A bench laser chiller needs its case's right side and roof as one removable piece, 254 mm deep and 190 wide, up to z 346 above the bench, over a chassis whose underside is at z 6 and whose front slopes back at 41° from x 0, z 278 to x 65.5. With x from the front wall and y from the centre plane, the side holds hose ports (x 196 and 230.5, z 41), a breaker (193, 95; cut 22 × 32), C14 inlet (227.5, 95; 20 × 28) and DE-9 plug (227.5, 158; 11 × 18.5), and frames a 127 × 241 filter grille centred at 100, 158.5, whose air goes to a 130 wide duct starting at y −62 and partly to a supply ahead of it. The roof passes a 32 mm filler neck at x 202.5, by whose two M3 screws (x 181 and 224) the tank hangs, and takes 350 N at two M5 handle screws (x 135.5, y ±54), spread by a 5 mm backing plate, 60 × 178, beneath it; users tug the hoses, and it slides on from the right once the cooling core is in.

The piece has to slide sideways over the fitted core, so it is an L of side and roof, and the left side belongs to another panel. I laser-cut and fold it from 1.5 mm 5052 aluminium, powder coated: light, earthable and free of large tools.

An 18 mm flange turns in under the chassis floor and is screwed from below, so a tug on the hoses pulls on a fold as well as on the side screws. On the left a 16 mm flange turns down for the neighbouring panel's screws.

The sides of the grille opening fold inwards to y −63, 1 mm short of the duct, and lead the air to it. Slots 3 mm wide at top and bottom free the ends of these folds. Six 7 mm slots in the front fold let filtered air through to the supply. Screws are countersunk, so the outside stays flush.

The part in CadQuery (millimetres):

```python
"""Cover. Right side and top. A flange under the floor takes the hoses' pull, and the left side is part of the rear cover"""

import math
import cadquery as cq

T, BEND_R = 1.5, 1.5
BEND = T + BEND_R
LENGTH, HALF, BOTTOM, TOP = 254, 95, 6, 346
INNER = HALF - T
SLOPE_DEG, KNEE_Z, BROW_X = 41, 278, 65.5
SIN, COS = math.sin(math.radians(SLOPE_DEG)), math.cos(math.radians(SLOPE_DEG))
BROW_Z = KNEE_Z + BROW_X * SIN / COS
SIDE = cq.Workplane("XZ", origin=(0, -HALF, 0))
ROOF = cq.Workplane("XY", origin=(0, 0, TOP))
FLANGE = 16
RETURN_Y = -77
TRIM_HOLES, TRIM_D = [(17, 199), (17, 210)], 3
M3_CLEAR = 3.4
M5_CLEAR = 5.5
M3_CLINCH = 4.2
SUNK_D = 5.6
CORE_X = 100
CORE_Z = 158.5
OPENING_W, OPENING_H, RELIEF_L, RELIEF_W = 130, 245, 143, 3
DUCT_Y = -63
THUMB_Z = 295.5
SLOT_L = 54
SILL_Z = CORE_Z - OPENING_H / 2
STAY_IN = 11
STAY_UP = 42
HANDLE_X = 135.5
HANDLE_L = 124
HANDLE_LEG = 16
HANDLE_HOLES = [(HANDLE_X, s * (HANDLE_L - HANDLE_LEG) / 2) for s in (-1, 1)]
NECK_X = 202.5
NECK_D = 32
NECK_SCREW = 21.5
BREAKER_AT, INLET_AT, SERIAL_AT = (193, 95), (227.5, 95), (227.5, 158)
BREAKER_CUT, INLET_CUT, SERIAL_CUT = (22, 32), (20, 28), (11, 18.5)
INLET_SCREWS = 40
SERIAL_POSTS = 25
PORT_X = (196, 230.5)
PORT_Z = 41
PORT_SCREW = 10
PORT_HOLES = [(-PORT_SCREW, PORT_SCREW), (PORT_SCREW, -PORT_SCREW)]
VENT_PITCH = 60
COVER_STUD = (CORE_X + OPENING_W / 2, -74, 68)

PORTS = [(x, PORT_Z) for x in PORT_X]
FRONT_SCREWS, SCREW_ROW, REAR_SCREW_X = [(13, 127), (46, 307)], 307, 244.5
COVER_TO_BROW = [(BROW_X + 8.5, 0)]
COVER_TO_DECK = [(137, SCREW_ROW)]
COVER_TO_REAR = [(REAR_SCREW_X, z) for z in (66, SCREW_ROW)]
REAR_TO_COVER = [(x, TOP - 10.5) for x in (110, 220)]
NECK_SEATS = [(NECK_X + s * NECK_SCREW, 0) for s in (-1, 1)]
PORT_SEATS = [(x + dx, z + dz) for x, z in PORTS for dx, dz in PORT_HOLES]
INLET_SEATS = [(INLET_AT[0], INLET_AT[1] + s * INLET_SCREWS / 2) for s in (-1, 1)]
POST_SEATS = [(SERIAL_AT[0], SERIAL_AT[1] + s * SERIAL_POSTS / 2) for s in (-1, 1)]


def block(low, high):
    """A box between two opposite corners."""
    size = [b - a for a, b in zip(low, high)]
    return cq.Workplane("XY", origin=low).box(*size, centered=False)


def holes(body, plane, points, d, depth=2 * T):
    return body.copyWorkplane(plane).pushPoints(points).hole(d, depth)


def countersinks(body, plane, points):
    return body.copyWorkplane(plane).pushPoints(points).cskHole(M3_CLEAR, SUNK_D, 90, 2 * T)


# the folded sheet: flange, top, side and return
part = (
    block((0, -HALF, BOTTOM - T), (LENGTH, INNER, TOP))
    .edges("|X").fillet(BEND)
    .faces("<X or >X").shell(-T)
    .cut(block((0, RETURN_Y, BOTTOM - T), (LENGTH, INNER, TOP - FLANGE)))
)
slope_corner = (
    cq.Workplane("XZ")
    .polyline([(0, KNEE_Z), (BROW_X, BROW_Z), (BROW_X, TOP), (0, TOP)]).close()
    .extrude(HALF, both=True)
)
part = part.cut(slope_corner)
part = part.cut(block((LENGTH - 4, INNER - BEND, TOP - FLANGE), (LENGTH + 4, INNER + BEND, TOP + FLANGE)))

# the flange stops short of the chassis
gap = FLANGE + RELIEF_W
part = part.cut(block((BROW_X - gap, INNER - BEND, TOP - FLANGE), (BROW_X + gap, INNER + BEND, TOP + FLANGE)))
part = part.union(block((BROW_X, INNER - BEND, TOP - T), (BROW_X + FLANGE, INNER, TOP)))

part = part.copyWorkplane(SIDE).center(CORE_X, CORE_Z).rect(OPENING_W + 2 * BEND, OPENING_H).cutBlind(-T)
part = (
    part.copyWorkplane(SIDE)
    .pushPoints([(CORE_X, CORE_Z + s * (OPENING_H - RELIEF_W) / 2) for s in (-1, 1)])
    .slot2D(RELIEF_L, RELIEF_W)
    .cutBlind(-T)
)
for at, size in ((BREAKER_AT, BREAKER_CUT), (INLET_AT, INLET_CUT), (SERIAL_AT, SERIAL_CUT)):
    part = part.copyWorkplane(SIDE).center(*at).rect(*size).cutBlind(-T)

# the opening's sides turn in and lead the air to the fins
edge, reach = OPENING_W / 2, OPENING_H / 2 - RELIEF_W
lip = (
    cq.Workplane("XY", origin=(CORE_X, 0, CORE_Z - reach))
    .moveTo(edge, DUCT_Y)
    .lineTo(edge, -HALF + BEND)
    .tangentArcPoint((edge + BEND, -HALF), relative=False)
    .lineTo(edge + 5, -HALF)
    .lineTo(edge + 5, -INNER)
    .lineTo(edge + BEND, -INNER)
    .tangentArcPoint((edge + T, -HALF + BEND), relative=False)
    .lineTo(edge + T, DUCT_Y)
    .close()
    .extrude(2 * reach)
)
part = part.union(lip).union(lip.mirror("YZ", (CORE_X, 0, 0)))

# filtered air for the supply
vents = (
    cq.Workplane("YZ", origin=(CORE_X - edge, DUCT_Y - 12.5, CORE_Z + 25))
    .rarray(10, VENT_PITCH, 2, 3)
    .slot2D(SLOT_L, 7, 90)
    .extrude(-T)
)
part = part.cut(vents)

# holes in the opening's sides: in both for the studs that catch the tilted grille, in one for the earth stud
lip_face = cq.Workplane("YZ", origin=(CORE_X + edge + T, 0, 0))
part = holes(part, lip_face, [(STAY_IN - INNER, SILL_Z + STAY_UP)], 3, OPENING_W + 3 * T)
part = holes(part, lip_face, [COVER_STUD[1:]], 4)

part = holes(part, SIDE, TRIM_HOLES, TRIM_D)
part = holes(part, SIDE, PORTS, 14)
part = holes(part, SIDE, POST_SEATS, M3_CLEAR)
part = holes(part, SIDE, [(CORE_X, THUMB_Z)], M5_CLEAR)
part = holes(part, ROOF, HANDLE_HOLES, M5_CLEAR)
part = holes(part, ROOF, [(NECK_X, 0)], NECK_D + 1)
part = holes(part, SIDE, INLET_SEATS, M3_CLINCH)
part = holes(part, cq.Workplane("XZ", origin=(0, INNER - T, 0)), REAR_TO_COVER, M3_CLINCH)

part = countersinks(part, SIDE, FRONT_SCREWS + COVER_TO_DECK + COVER_TO_REAR + PORT_SEATS)
part = countersinks(part, ROOF, COVER_TO_BROW + NECK_SEATS)
underside = cq.Workplane("YX", origin=(0, 0, BOTTOM - T))
part = countersinks(part, underside, [(RETURN_Y - 7, x) for x in (14, 200)])

result = part
```
